Fingers on a gripper are changed often and must return to the same place. A small locating piece round each finger screw does this.

- Gripper side: a hole 8 H7, 3 mm deep, in a flat steel pad, with an M6 thread below it. The piece stays in the pad when the finger comes off.
- Finger side: a 10 H7 counterbore, 3 mm deep, on the same axis. The finger must rest on the pad.
- An M6 screw passes through the middle.
- Side load: 445 N, taken by one piece in the worst case.
- Dry, dusty air.
- 1,600 pieces a year.

Repeated finger changes wear the locating diameter, so the sleeve is turned from O1 tool steel, hardened right through and ground outside.

It has two diameters. The foot is 8.02 mm, a 0.02 mm press in the pad's hole, and 2.5 mm long, so it stops 0.5 mm short of the floor and the shoulder seats on the pad. The head is 10 h7 and stands 2.5 mm proud. That is 0.5 mm less than the counterbore's depth, so the finger rests on the pad and not on the sleeve.

A 6.4 mm bore clears the M6 screw and leaves a wall of 0.8 mm in the foot. With the full 445 N on one sleeve, pressure in the finger is 445 / (10 x 2.2) = 20 N/mm². Chamfers of 0.3 mm lead both ends in.

CAD program (CadQuery, mm):

```python
"""Sleeve. Origin on the shoulder that lies on the pad."""

import cadquery as cq

SLEEVE_D = 10
SLEEVE_BORE = 6.4
SLEEVE_PROUD = 2.5
SPIGOT_D = 8
SPIGOT_L = 2.5
SPIGOT_PRESS = 0.02

sleeve = (
    cq.Workplane("XY")
    .circle(SLEEVE_D / 2)
    .extrude(SLEEVE_PROUD)
    .faces("<Z")
    .workplane()
    .circle((SPIGOT_D + SPIGOT_PRESS) / 2)
    .extrude(SPIGOT_L)
    .faces("<Z or >Z")
    .edges()
    .chamfer(0.3)
    .faces(">Z")
    .workplane()
    .hole(SLEEVE_BORE)
)

result = sleeve
```
